- Job: keep a cell holder, 110 g with cells, inside a box that is open at the back, and let a child of ten take it out without tools.
- Datum: middle of the box, floor of the slots.
- The box is 64 mm wide outside and 49.8 mm inside. A slot 3.4 mm wide and 11 mm high passes through both side walls, just behind the holder.
- From 28.8 mm left of the middle outwards, the left slot is 11.9 mm high, which leaves a step inside the wall.
- Both slots have a ramp where they open into the box. The right one's roof rises 2 mm over the last 3.5 mm and presses a barb down on its way out. The left one's floor drops 2 mm over the last 2 mm and lifts the bar's end on its way in.
- The bar goes in from the right. Nothing limits it outside the walls within 10 mm.
- It should let go at 5 to 10 N of finger force and last for repeated cell changes.
- Indoors; 200 a year, and schools make their own spares.

The bar is a flat PLA strip, 3 mm thick and 10.6 mm high, that locks itself, so there is no loose catch to lose. It prints flat, and its spring finger bends along the layers.

A lip on the right end stops against the outer wall. On the left a 1.5 mm slit frees a finger 32 mm long and 4.3 mm high, with a 1.1 mm barb on top. The slot has 0.4 mm of play in height, so the barb catches by 0.7 mm.

With a stiffness of 3,000 MPa, about 6 N on the tab lowers the barb by that much. The root then sees 6 x 31 / 9.2 = 20 MPa. The slit closes at about 12 N, at twice that bend. The root then sees 12 x 31 / 9.2 = 40 MPa. PLA breaks at 50 MPa or so and bears only about 60% of that, 30 MPa, again and again. A child who presses the tab home at every cell change can thus crack the finger, and the bar as drawn misses the need to last.

The slit must shrink to 1.1 mm. It then closes at 12 x 1.1 / 1.5 = 8.8 N, with 8.8 x 31 / 9.2 = 30 MPa at the root. The finger dips 0.8 mm at the leg's end to free the barb, so 0.3 mm is left.

The tab stands 4.3 mm out of the left wall for a fingertip. The leg below is tapered at its end to find the far slot.

CAD program (FreeCAD, mm):

```python
"""Battery bar. Shuts the holder in. Its spring finger ends in a square tab; 6 N down on the tab frees the barb, which catches 0.7 inside the left wall.

Drawn lying flat, as it prints: x points left from the middle of the box, y up from the floor of the slots, z forward from the bar's rear face.
"""

from math import radians, tan
import FreeCAD as App
import Part
from FreeCAD import Vector

LEAD_IN = 0.4
BOX_W = 64
BAR_T = 3
BAR_H = 10.6
BAR_OUT = 4.3
BAR_PLAY = 0.25
FINGER_H, BAR_LIP = 4.3, 3
FINGER_L, FINGER_SLIT, BAR_TOE = 32, 1.5, 31
CATCH_X, BARB, BARB_LAND, BARB_LEAN = 28.8, 1.1, 0.6, 0.2
BAR_RAMP, BAR_RAMP_ANGLE = 2, 30

wall, end, under = BOX_W / 2 + BAR_PLAY, BOX_W / 2 + BAR_OUT, BAR_H - FINGER_H
crest = BARB_LEAN + BARB_LAND
catch = CATCH_X + BAR_PLAY
slit_r = FINGER_SLIT / 2
slit_x = end - FINGER_L + slit_r  # centre of the slit's round end

# Head with its lip against the right wall, leg and finger
points = [
    (slit_x, under), (end, under), (end, BAR_H),
    (catch + crest + BARB / tan(radians(BAR_RAMP_ANGLE)), BAR_H), (catch + crest, BAR_H + BARB),
    (catch + BARB_LEAN, BAR_H + BARB), (catch, BAR_H),  # barb
    (-end, BAR_H), (-end, -BAR_LIP), (-wall, -BAR_LIP), (-wall, 0),
    (BAR_TOE - BAR_RAMP, 0), (BAR_TOE, BAR_RAMP), (BAR_TOE, under - FINGER_SLIT), (slit_x, under - FINGER_SLIT),
]
outline = Part.makePolygon([Vector(x, y, 0) for x, y in points])
slit_end = Part.Arc(
    Vector(slit_x, under - FINGER_SLIT, 0),
    Vector(slit_x - slit_r, under - slit_r, 0),
    Vector(slit_x, under, 0),
).toShape()
bar = Part.Face(Part.Wire(outline.Edges + [slit_end])).extrude(Vector(0, 0, BAR_T))

# Upright edges of the finger's tip, front and rear
tip = [e for e in bar.Edges
       if e.BoundBox.XMin > end - 0.01 and e.BoundBox.YLength > FINGER_H / 2]
bar = bar.makeChamfer(LEAD_IN, tip)

result = bar
Part.show(result)
```
